A field rover's battery rides on a sliding drawer in a welded aluminium box. Two posts on the box floor stop the drawer and hold it shut.

Datum: the floor's top face, the drawer's centreline, and the plane where the backs of the drawer's ears come to rest.

- Each ear is 4 mm thick, spans 35 to 61 mm above the floor, and reaches 116 mm from the centreline.
- An M6 screw comes through it from the front, 106 mm from the centreline and 48 mm up.
- The drawer, 191 mm wide, passes between the posts.
- A runner's end face stands 20 mm behind the plane; the post may touch it.
- Drawer and pack weigh 14 kg. Allow 3 g along the travel, shared by both posts.
- The box is powder-coated after assembly and may get damp.
- Four posts a year.

At 3 g each post takes 14 x 9.81 x 3 / 2 = 206 N, 48 mm above the floor. That is 9.9 N m at its foot. A 20 mm square bar has a section modulus of 1,333 mm3, so the stress is about 7 MPa, low enough for 6063 softened by welding.

Square bar needs only a saw cut and one tapped hole, and its flat front is the stop. The bar fills the 20 mm between the ear's plane and the runner. Centred on the screw, 106 mm out, its inner face lies at 96 mm, which leaves the drawer 0.5 mm each side. It is 60 mm tall, so it backs the ear to within 1 mm of its top.

The M6 thread goes right through, so it can be tapped in one pass and drains. The post is welded to the floor and coated with the box, with the thread masked.

CAD program (FreeCAD, mm):

```python
"""Battery post. It stands on the floor, z = 0, with x toward the rear.
The origin is the middle of its foot: 10 mm behind the ears' plane, and 106 mm from the drawer's centreline."""

import FreeCAD as App
import Part
from FreeCAD import Vector

BOX_Z = 165
TUB_T = 5
FLOOR_Z = BOX_Z + TUB_T
BATTERY_POST = (20, 60)
POST_SCREW_Z = 218

side, height = BATTERY_POST
post = Part.makeBox(side, side, height, Vector(-side / 2, -side / 2, 0))
bore = Part.makeCylinder(6 / 2, side, Vector(-side / 2, 0, POST_SCREW_Z - FLOOR_Z), Vector(1, 0, 0))

result = post.cut(bore)
Part.show(result)
```
